Once a crimped contact has been pushed into its connector body, this part has to keep it there against a 50 N pull, without any tool. It is fixed on a 4.8 mm copper tube, in a groove with a 4.3 mm floor that runs from 9.34 to 14.5 mm from the tube's cable end. The contact travels forward through a collar with a 5.3 mm bore, whose front face comes to rest at 9.7 mm; ahead of that face the room is 6.4 mm across and narrows forward. It carries no current, and 4,000,000 a year are needed.

The part must fold to 5.3 mm and spring out again, which calls for thin hard strip: 301 stainless, 0.15 mm. A progressive die lances the barbs and bends the strip to a U. The contact is laid in and the legs are closed round the groove, where the band's corners, 5.1 mm across, still pass the collar.

Four barbs, 4 mm long and 1.5 mm wide, point back toward the cable. Their tips stand 5.9 mm across at 10 mm, so they pass the collar by 0.3 mm, spring out and catch 0.3 to 0.4 mm deep. Folding strains them 0.6%. Under a 50 N pull the tips spread until the 6.4 mm room stops them, and each barb then bears 12.5 N as a strut.

Each barb rises from a flat 1.85 mm wide, so its root bends along a straight line. The corners between have an inside radius of 0.6 mm, four times the thickness. The 0.1 mm seam lies midway between two barbs.

The part in OpenSCAD (millimetres):

```openscad
// Barb band.

$fn = 96;

TUBE_D = 4.8;
BAND_X = 9.4;
BAND_L = 5.1;
BAND_T = 0.15;
BAND_GAP = 0.1;
BAND_SEAT_D = 4.3;
LANCE = 0.02;
BARBS = 4;
BARB_X = 10;
BARB_L = 4;
BARB_W = 1.5;
BARB_D = 5.9;
BAND_FLAT = 1.85;
BAND_R = 4 * BAND_T;  // the tightest bend that the hard strip bears
BAND_TURN = 180 / BARBS;  // the seam lies midway between two barbs

seat = BAND_SEAT_D / 2;
root = BARB_X + BARB_L;
eps = 0.01;

// The octagon through the centres of the bends.
module band_core() {
    side = BAND_SEAT_D - 2 * BAND_R;
    hull() {
        square([side, BAND_FLAT], center = true);
        square([BAND_FLAT, side], center = true);
    }
}

// Four wide flats that lie on the groove's floor, and narrow ones between them.
module band_section() {
    difference() {
        offset(r = BAND_R + BAND_T) band_core();
        offset(r = BAND_R) band_core();
        rotate(-BAND_TURN)
            translate([-BAND_GAP / 2, 0])
                square([BAND_GAP, TUBE_D]);
    }
}

// Sets an upright XZ profile, of the given width, at each barb's place.
module at_barbs(width) {
    for (k = [0 : BARBS - 1])
        rotate([360 * k / BARBS, 0, 0])
            rotate([90, 0, 0])
                linear_extrude(height = width, center = true)
                    children();
}

module band() {
    difference() {
        translate([BAND_X, 0, 0])
            rotate([90, 0, 90])
                linear_extrude(height = BAND_L)
                    band_section();
        at_barbs(BARB_W + 2 * LANCE)
            translate([BARB_X - LANCE, 0])
                square([BARB_L + LANCE, TUBE_D]);
    }
    // each barb runs on into the band by eps at its root
    at_barbs(BARB_W)
        polygon([
            [BARB_X, BARB_D / 2 - BAND_T],
            [root, seat],
            [root + eps, seat],
            [root + eps, seat + BAND_T],
            [root, seat + BAND_T],
            [BARB_X, BARB_D / 2]
        ]);
}

band();
```
